The nut that turns a trailer jack's screw motion into lift sits on top of a square tube: 57.15 mm outside, 51.35 mm inside. That tube's end is the datum. The pair slides in a guide 57.7 mm square inside.

The screw is 7/8-6 Acme, left-hand, on the axis. Drawn in, a 34 mm collar on it must stop against the nut 6 mm above the datum, and a 40 mm bearing race sits at 18 mm. A grease nipple then stands 12 mm above the datum, mid-face, its 6 mm shank reaching 2.6 mm in from the guide's wall. The tube may go in any of four ways round. From 19 mm below the datum the room narrows to 45 mm square.

It lifts 31 kN, stands under 35.6 kN and resists 70 N m. Keep the flank pressure below 20 MPa. Off the ground, the tube and what is below it hang from the nut with about 60 N. We need 20,000 a year.

Square outside and full of grease passages: this is a shape for pressing and sintering, and 20,000 a year pays for the die. The thread and the side holes are cut afterwards. The iron-copper-graphite is soaked in oil, which helps the thread when grease runs low.

A 57.15 mm flange, 17 mm thick, rests on the tube and slides in the guide. Below it a 51 mm square spigot, 18 mm deep, takes the torque. A 38 mm boss then runs down to 59 mm, inside the narrow room. That gives about 60 mm of thread and 1,900 mm² of flank: 16 MPa when lifting, 19 when standing.

A 36 mm cup with its floor at 6 mm stops the collar. Two crossed channels, 8 mm wide, clear the nipple's shank whichever way the tube goes in, and lead grease to a 27 mm well round the thread. Two 8 mm holes in the spigot receive dimples staked in the tube's walls, which carry the hanging parts.

CAD program (FreeCAD, mm):

```python
"""Lift nut."""

import FreeCAD as App
import Part
from FreeCAD import Vector

TUBE_CORNER = 6
OUTER_W, OUTER_L, OUTER_Z = 63.5, 510, 54  # the standard 2.5 in weld-on face
INNER_W, INNER_Z = 57.15, 11
INNER_L = 519
TOP_Z = OUTER_Z + OUTER_L
RING_H = 8
BEARING_H = 14
POCKET_L = 6
SHOULDER_Z = TOP_Z - RING_H + POCKET_L - BEARING_H
ACME_D = 22.225
ACME_SINK = 24
COLLAR_D = 34
COLLAR_T = 12
SEAT_Z = INNER_Z + INNER_L
NUT_TOP, NUT_BOTTOM, SPIGOT_W, SPIGOT_CORNER, SPIGOT_H = 17, -59, 51, 3.5, 18
BOSS_D, BOSS_FILLET = 38, 2
CUP_D, CUP_Z = COLLAR_D + 2, SHOULDER_Z - COLLAR_T - SEAT_Z  # its floor stops the screw's collar
CHANNEL_W, WELL_D, WELL_Z = 8, 27, 3  # drawn in, the nipple lies in a channel that leads to a well round the thread
DIMPLE_D = 8
DIMPLE_Z = -9
DIMPLE_HOLE_L = 3


def dimple_places(z, across):
    """On the front and back faces, with z pointing inward."""
    return [
        App.Placement(
            Vector(0, side * across / 2, z),
            App.Rotation(Vector(0, 0, 1), Vector(0, -side, 0)),
        )
        for side in (-1, 1)
    ]


def centred_box(x, y, height, z):
    """A box centred on the z axis, standing on z."""
    return Part.makeBox(x, y, height, Vector(-x / 2, -y / 2, z))


def rounded_block(width, corner, height, z):
    """A square block with rounded upright edges, standing on z."""
    block = centred_box(width, width, height, z)
    upright = [e for e in block.Edges if abs(e.Vertexes[0].Z - e.Vertexes[1].Z) > height / 2]
    return block.makeFillet(corner, upright)


def nut_compact():
    """The nut as it is pressed, without its holes."""
    spigot = rounded_block(SPIGOT_W, SPIGOT_CORNER, SPIGOT_H, -SPIGOT_H)
    boss = Part.makeCylinder(BOSS_D / 2, -NUT_BOTTOM, Vector(0, 0, NUT_BOTTOM))
    head = rounded_block(INNER_W, TUBE_CORNER, NUT_TOP, 0)
    cup = Part.makeCylinder(CUP_D / 2, NUT_TOP, Vector(0, 0, CUP_Z))
    well = Part.makeCylinder(WELL_D / 2, NUT_TOP, Vector(0, 0, WELL_Z))
    channels = well.multiFuse([
        centred_box(OUTER_W, CHANNEL_W, NUT_TOP, WELL_Z),
        centred_box(CHANNEL_W, OUTER_W, NUT_TOP, WELL_Z),  # crossed, so that the inner tube goes in any way round
    ])
    body = spigot.fuse(boss).removeSplitter()
    boss_root = [
        e for e in body.Edges
        if len(e.Vertexes) == 1 and e.CenterOfMass.z > NUT_BOTTOM + 1
    ]
    body = body.makeFillet(BOSS_FILLET, boss_root)
    return body.fuse(head).removeSplitter().cut(cup).cut(channels)


bore = Part.makeCylinder(ACME_D / 2, WELL_Z - NUT_BOTTOM, Vector(0, 0, NUT_BOTTOM))
top_sink = Part.makeCone(ACME_SINK / 2, 0, ACME_SINK / 2, Vector(0, 0, WELL_Z), Vector(0, 0, -1))
bottom_sink = Part.makeCone(ACME_SINK / 2, 0, ACME_SINK / 2, Vector(0, 0, NUT_BOTTOM))

nut = nut_compact().cut(bore).cut(top_sink).cut(bottom_sink)
for place in dimple_places(DIMPLE_Z, SPIGOT_W):
    dimple = Part.makeCylinder(DIMPLE_D / 2, DIMPLE_HOLE_L)
    dimple.Placement = place
    nut = nut.cut(dimple)

result = nut.removeSplitter()
Part.show(result)
```
